A robot's battery slides in from behind and meets a power plug. This bracket holds the plug.

Measured from the plug's centre:
- A horizontal deck, 8 mm thick, has its underside 46 mm above. The bracket may hang from it, between 4 and 20 mm to the side of the plug that lies nearer the robot's middle.
- The plug's body is 15.5 by 8.2 mm, with corners of 1 mm radius, and passes through the bracket. Its flange lies against the rear face, 8 mm ahead of the battery's front.
- The flange hangs on two 4 mm shoulder screws with M3 threads, 12.5 mm to each side.
- The plug must float 0.8 mm up, down and to each side, so that it follows the battery.
- Force when plugging in or pulling out: 60 N along the plug.
- 900 needed a year.

The plug needs a stiff plate square to its travel, hung from above. A 7 mm piece of 7075-T6, milled flat, does both: a 14 mm wide leg comes down from the deck, and a foot 37.5 by 18 mm holds the plug.

The window is 18 by 10.4 mm. It leaves 1.25 and 1.1 mm round the body, more than the 0.8 mm float, so the shoulder screws limit the movement up, down and sideways. On the diagonal the window's rounded corners leave about 0.75 mm, so the plug may just touch there. The shoulder screws' M3 threads go right through the plate.

Plugging at 60 N bends the leg with 60 × 0.046 = 2.8 N m, or about 24 MPa. Two M3 screws come down through the deck into the leg's top edge, 7 mm apart. The 7 mm thickness leaves 2 mm of metal beside each thread. The inner corner between leg and foot has a 6 mm radius.

CAD program (build123d, mm):

```python
"""Battery dock. Hangs under the deck, and holds the plug onto which the battery slides.

X is forward, Y left and Z up. The plug's centre lies at y = 40, z = 250, the robot's middle at y = 0, and the battery's front at x = -26."""

import math
from dataclasses import dataclass
from build123d import *

BATTERY_FRONT = -26
PLANES = {"X": Plane.YZ, "Y": Plane.XZ, "Z": Plane.XY}  # sketches read (y, z), (x, z) and (x, y)
WAYS = {"X": Vector(1, 0, 0), "Y": Vector(0, 1, 0), "Z": Vector(0, 0, 1)}


def way(name):
    """The unit vector of "+X", "-Y" and so on."""
    return WAYS[name[1]] * (1 if name[0] == "+" else -1)


def outline(*corners, grow=0.0):
    """A polygon through corners (u, v) or (u, v, fillet radius), grown outward by grow."""
    points, edges, ends = [Vector(c[0], c[1]) for c in corners], [], []
    hand = math.copysign(1, sum(a.cross(b).Z for a, b in zip(points, points[1:] + points[:1])))
    for k, corner in enumerate(corners):
        into, out = (points[k] - points[k - 1]).normalized(), (points[(k + 1) % len(points)] - points[k]).normalized()
        turn = math.atan2(into.cross(out).Z, into.dot(out))
        p = points[k] + Vector(into.Y + out.Y, -into.X - out.X) * (hand * grow / (1 + into.dot(out)))
        r = corner[2] + grow * math.copysign(1, turn * hand) if len(corner) > 2 else 0
        reach = r * math.tan(abs(turn) / 2)
        ends.append((p - into * reach, p + (out - into).normalized() * (r / math.cos(turn / 2) - r) if r else None, p + out * reach))
    for k, (start, middle, end) in enumerate(ends):
        if (start - ends[k - 1][2]).length > 1e-6:
            edges.append(Edge.make_line(ends[k - 1][2], start))
        if middle is not None:
            edges.append(Edge.make_three_point_arc(start, middle, end))
    return Face(Wire(edges))


def rect(u0, u1, v0, v1, r=0, grow=0.0):
    return outline(*[(u, v, r) if r else (u, v) for u, v in ((u0, v0), (u1, v0), (u1, v1), (u0, v1))], grow=grow)


def laid(sketch, axis, level):
    return sketch.moved(Location(WAYS[axis] * level) * PLANES[axis].location)


def boss(sketch, axis, start, end):
    extrude(laid(sketch, axis, start), end - start, dir=WAYS[axis])


def pocket(sketch, axis, start, end):
    extrude(laid(sketch, axis, start), end - start, dir=WAYS[axis], mode=Mode.SUBTRACT)


def spun(*profile):
    """A solid about Z from corners (radius, z)."""
    return Solid.revolve(laid(outline(*profile), "Y", 0), 360, Axis.Z)


def facing(at, out, x_dir=None):
    """A place whose Z points out."""
    return Plane(at, x_dir=way(x_dir) if x_dir else None, z_dir=way(out)).location


THREADS = {2: (0.4, 2.4, 3.8), 2.5: (0.45, 2.9, 4.5), 3: (0.5, 3.4, 5.5), 4: (0.7, 4.5, 7), 5: (0.8, 5.5, 8.5), 6: (1, 6.6, 10)}  # pitch, clearance hole, ISO 4762 head


def holes(places, *steps):
    """Stepped holes along Z of each place; steps are (diameter, from, to), from the mouth inward."""
    tool = spun((0, steps[0][1]), *[(d / 2, z) for d, *ends in steps for z in ends], (0, steps[-1][2]))
    add([tool.moved(place) for place in places], mode=Mode.SUBTRACT)


def tapped(places, d, depth, through=False):
    pitch = THREADS[d][0]
    holes(places, (d, 0, -depth), *([] if through else [(d - pitch, -depth, -depth - 2 * pitch)]))


def spots(out, level, *points):
    """Places on a face square to an axis, at (u, v) of that axis's sketches."""
    return [facing(PLANES[out[1]].from_local_coords(p[:2]) + WAYS[out[1]] * level, out) for p in points]


@dataclass
class Screws:
    """A pattern of screws. Each place is the seat of a head; grip is the thickness that they clamp."""
    d: float
    length: float
    grip: float
    out: str
    level: float
    points: list
    standard: str = "ISO4762"

    def places(self, at=Location()):
        return [at * spot for spot in spots(self.out, self.level, *self.points)]

    def clear(self, at=Location(), sunk=0):
        _, hole, head = THREADS[self.d]
        holes(self.places(at), *([(head + 0.5, sunk, 0)] if sunk else []), (hole, 0, -self.grip))

    def tap(self, at=Location(), through=0):
        depth = through or self.length - self.grip + 1.5 * THREADS[self.d][0]
        tapped([place * Pos(0, 0, -self.grip) for place in self.places(at)], self.d, depth, bool(through))


NECK_FACE = 305
DECK_T = 8
BATTERY_SOCKET, DOCK_X, DOCK_T = (40, 250), BATTERY_FRONT + 8, 7
DOCK_SCREWS = Screws(3, 14, DECK_T, "+Z", NECK_FACE - 1, [(DOCK_X + DOCK_T / 2, y) for y in (24, 31)])
BATTERY_PLUG_PINS = spots("-X", DOCK_X, *[(BATTERY_SOCKET[0] + y, BATTERY_SOCKET[1]) for y in (-12.5, 12.5)])  # XT60 panel plug

(y, z), top = BATTERY_SOCKET, NECK_FACE - 1 - DECK_T
with BuildPart() as dock:
    boss(outline((20.5, z - 9, 3), (y + 18, z - 9, 3), (y + 18, z + 9, 3), (34.5, z + 9, 6), (34.5, top), (20.5, top)), "X", DOCK_X, DOCK_X + DOCK_T)
    pocket(rect(y - 9, y + 9, z - 5.2, z + 5.2, 3.2), "X", DOCK_X, DOCK_X + DOCK_T)
    tapped(BATTERY_PLUG_PINS, 3, DOCK_T, True)
    DOCK_SCREWS.tap()

result = dock.part
```
